- Closes a cable port between a drone's wet arm joint and its dry electronics bay, which is to reach IP65.
- The port is a rectangle 24.4 mm wide and 29.2 mm high, in moulded plastic.
- Two leads pass: a round cable of 8 mm at the port's centre, and a coaxial lead of 1.8 mm, 8 mm above it.
- Both leads are already in place with their plugs on, and the plugs are larger than the leads.
- It is fitted by hand from inside the bay, and must come out again when an arm is replaced.
- Water, dust and spray chemicals reach its outer face.
- Yearly need: 4,000.

A closed ring can't go over a lead that has its plug on. The bung is therefore slit from the centre hole up through the small hole to its top edge, and is opened over both leads.

The slit is 0.6 mm wide in the mould, and closing it uses up width. So the bung is 26.0 mm wide: 24.4 for the port, 0.6 for the slit and 1.0 of squeeze. In height it has 1.0 mm of squeeze too. The holes are drawn 0.6 mm wider than high, and turn round when the slit shuts. They are then a tenth smaller than their leads, 7.2 and 1.62 mm, and grip them.

EPDM stands weather and water. The piece is 6 mm thick, formed in a simple mould. A 1.3 mm chamfer makes the leading end smaller than the port, so that it starts by hand.

CAD program (build123d, mm):

```python
"""Front bung."""

from build123d import *

BUNG_T, BUNG_SQUEEZE, BUNG_SLIT, LEAD_GRIP = 6, 0.5, 0.6, 0.9  # a seal's hole is a tenth under its lead
HARNESS_D = 8
COAX_D = 1.8
PORT_WS = (24.4, 24)
PORT_H = 29.2
COAX_Z = 8
FRONT_BUNG = (PORT_WS[0], PORT_H, [(0, HARNESS_D), (COAX_Z, COAX_D)])


def make_bung(width, height, holes):
    """The rubber plug for a port of that size; holes: height and diameter of each lead. Its slit lets it go over leads that have their plugs on, and it is pushed in
    from the bay. Plug and holes are wider by the slit, so that when that is shut the holes are round and the whole squeeze is still left on each side."""
    with BuildPart() as part:
        with BuildSketch():
            Rectangle(width + 2 * BUNG_SQUEEZE + BUNG_SLIT, height + 2 * BUNG_SQUEEZE)
        extrude(amount=BUNG_T)
        chamfer(part.edges().group_by(Axis.Z)[-1], 2 * BUNG_SQUEEZE + BUNG_SLIT / 2)
        with BuildSketch():
            Rectangle(BUNG_SLIT, height, align=(Align.CENTER, Align.MIN))
            for y, d in holes:
                with Locations((0, y)):
                    SlotCenterToCenter(BUNG_SLIT, LEAD_GRIP * d)
        extrude(amount=BUNG_T, mode=Mode.SUBTRACT)
    return part.part


result = make_bung(*FRONT_BUNG)
```
